A light spiral spring must keep one set of tooth flanks touching throughout a dial indicator's gear train. It acts on the last wheel, which turns once, clockwise from the front, over the full stroke. Datum: the wheel's axis and the plate behind it.

- Torque on the wheel: 0.4 to 0.9 N mm throughout that turn, always resisting it.
- Inner end: held in a 5 mm collar on the wheel's hub, as a straight leg 1.6 mm off the axis.
- Outer end: a fixed 4 mm stud, centred 11.2 mm from the axis, with a slit 0.4 mm wide on a line passing 7.5 mm from the axis. The end is soldered there.
- Height: 2.0 mm between plate and wheel, touching neither.
- A pinion of 6.45 mm diameter turns 11.55 mm from the axis, 49° anticlockwise from the stud.
- Coils must not touch each other.
- 10,000 a year.

To keep the torque even over a whole turn, the spring is long and already opened 1.5 turns at rest. The stroke opens it one turn more, which draws the coils apart.

The band is phosphor bronze, 0.1 × 1.2 mm, which solders well. As fitted at rest, seven turns at 0.56 mm pitch, starting at 3 mm radius, give about 222 mm of active length. Torque is 11 N mm²/222 mm × 9.4 to 15.7 rad = 0.47 to 0.78 N mm. The highest stress is 0.78/0.002 = 390 MPa, elastic for spring-temper bronze. The 1.2 mm width leaves 0.4 mm to the plate and to the wheel.

It is wound from the inside out: a straight leg for the collar, a 0.8 mm knee, then half turns of growing radius. A gentle curve of 40 mm radius over 11° leads to the stud. It takes its share of the preload like the coils, where a straight tail would push them off centre. The last 4 mm are straight and lie in the slit.

The part in CadQuery (millimetres):

```python
"""Hairspring as fitted at rest, on the wheel's axis; z = 0 is the band's back edge, 0.4 mm in front of the plate."""

from math import asin, cos, degrees, radians, sin
import cadquery as cq

HAIR_T, HAIR_W, HAIR_R, HAIR_PITCH, HAIR_TURNS = 0.1, 1.2, 3, 0.56, 7  # behind the train's last wheel, from where it loads every mesh
HAIR_START = (-1.8, 1.6)
HAIR_KNEE = 0.8
HAIR_TAIL_R, HAIR_TAIL_TURN = 40, 11  # the terminal curve to the stud takes its share of the preload, so the coils stay centred
STUD_D = 4
HAIR_LEAD = degrees(asin((HAIR_START[1] - HAIR_KNEE) / (HAIR_R - HAIR_KNEE)))
HAIR_LEG = (HAIR_R - HAIR_KNEE) * cos(radians(HAIR_LEAD)) - HAIR_START[0]
HAIR_BENDS = [(HAIR_KNEE, 90 - HAIR_LEAD), (HAIR_R, 180 + HAIR_LEAD), *((HAIR_R + k * HAIR_PITCH / 2, 180) for k in range(1, 2 * HAIR_TURNS)),
              (HAIR_TAIL_R, HAIR_TAIL_TURN)]

line = cq.Workplane("XY").moveTo(*HAIR_START).hLine(HAIR_LEG)
heading = 0
for radius, angle in HAIR_BENDS:
    a, b = radians(heading), radians(heading - angle)
    line = line.tangentArcPoint((radius * (sin(a) - sin(b)), radius * (cos(b) - cos(a))), relative=True)
    heading -= angle
line = line.polarLine(STUD_D, heading)

spring = (
    cq.Workplane("YZ", origin=(*HAIR_START, HAIR_W / 2))
    .rect(HAIR_T, HAIR_W)
    .sweep(line, transition="transformed")
)

result = spring
```
